A heavy rail machine stands on rocking two-wheel bogies, and this is the side wall of one; two walls, 900 mm apart inside, carry everything. Measured from the pivot axis, a 180 mm pivot pin passes at zero and 180 mm axles at 650 mm to each side, all at one height. The rail's top is 400 mm below and the leg's foot 540 mm above. The wheels are 850 mm across their flanges, and cover plates up to 20 mm thick will close the box round them. Each wall takes up to 710 kN from the pin and passes 355 kN to each axle, while the bogie rocks slowly on uneven rail. It works indoors. Eight are needed a year.

The wall is a beam on two axles, loaded at the middle, so one thick plate does the job. I flame-cut it from 60 mm S355. The pin then presses on its bore with 710,000 / (60 × 180) = 66 MPa. That is modest at rest, but a hard pin that rocks dry in bare S355 at this pressure would gall and wear it. The pivot bore is therefore 185 mm, for a pressed-in steel bush with a PTFE lining, 180 mm inside and 60 mm long; such bushes take about 140 MPa in slow rocking. The plate is 860 mm high, and at the pivot bore it bends to only about 33 MPa.

The ends lie 1,085 and 1,110 mm from the pivot, because the wheel flanges reach 1,075 mm and the end covers must clear them. One upper corner is cut off at 45° over 300 mm, still 460 mm from the wheel's axis. The lower edge stays 30 mm above the rail, and the top 50 mm below the leg's foot.

Welding would pull separately bored holes out of line. The three bores are therefore bored together with the opposite wall's after welding and ground, with 0.5 mm lead-ins for the pins and the bush.

The model, in build123d:

```python
"""Bogie cheek. Its x runs along the rail from the pivot axis, and its y up from the floor, 440 below that axis."""

from functools import cache
from build123d import *

LEAD_IN = 0.5  # ground chamfer of pins and their bores
RAIL_H = 40
WHEEL_Y = 650
WHEEL_D = 800
AXLE_D = 180
PIVOT_BORE = AXLE_D + 5  # H7, for a pressed-in bush with a wall of 2.5
AXLE_Z = RAIL_H + WHEEL_D / 2
BOGIE_T = 60
BOGIE_NOSE = 1110
BOGIE_TAIL = 1085
BOGIE_LOW = 70
BOGIE_TOP = 930
BOGIE_BEVEL = 300
S355 = "structural steel S355"
BROWN = "#8d5a46 paint"
Z = Vector(0, 0, 1)


def outline(corners):
    """A sketch through corners (x, y) or (x, y, radius); a number gives a circle of that diameter."""
    if isinstance(corners, Sketch):
        return corners
    with BuildSketch() as sketch:
        if isinstance(corners, (int, float)):
            Circle(corners / 2)
        else:
            Polygon(*[c[:2] for c in corners], align=None)
            for x, y, r in (c for c in corners if len(c) > 2 and c[2]):
                fillet(sketch.vertices().sort_by_distance((x, y, 0))[0], r)
    return sketch.sketch


def plate(t, shape, holes=(), windows=()):
    """A flat piece about z = 0, with round holes (x, y, d) and shaped windows."""
    sketches = [outline(s) for s in (shape, *windows)]
    with BuildPart() as part:
        with BuildSketch(Plane.XY.offset(-t / 2)):
            add(sketches[0])
            for x, y, d in holes:
                with Locations((x, y)):
                    Circle(d / 2, mode=Mode.SUBTRACT)
            if windows:
                add(sketches[1:], mode=Mode.SUBTRACT)
        extrude(amount=t, dir=Z)
    return part.part


def led_in(part, d):
    """The piece with a lead-in chamfer at both ends of its bores or its outside of this diameter."""
    with BuildPart() as eased:
        add(part)
        chamfer(eased.edges().filter_by(GeomType.CIRCLE).filter_by(lambda edge: abs(2 * edge.radius - d) < 0.2), LEAD_IN)
    return eased.part


PIECES = {}


def listed(function, entry):
    name = " ".join(w.replace("m", "M", 1) if w[1:2].isdigit() else w for w in function.__name__.split("_")[1:])
    PIECES[name[0].upper() + name[1:]] = entry
    return cache(function)


def made(material, finish, **more):
    return lambda f: listed(f, {"folder": f.__name__[5:], "material": material, "finish": finish, **more})


@made(S355, BROWN)
def make_bogie_cheek():
    corners = [(-BOGIE_TAIL, BOGIE_LOW), (BOGIE_NOSE, BOGIE_LOW), (BOGIE_NOSE, BOGIE_TOP - BOGIE_BEVEL), (BOGIE_NOSE - BOGIE_BEVEL, BOGIE_TOP), (-BOGIE_TAIL, BOGIE_TOP)]
    cheek = plate(BOGIE_T, corners, [(-WHEEL_Y, AXLE_Z, AXLE_D), (0, AXLE_Z, PIVOT_BORE), (WHEEL_Y, AXLE_Z, AXLE_D)])
    return led_in(led_in(cheek, AXLE_D), PIVOT_BORE)


result = make_bogie_cheek()
```
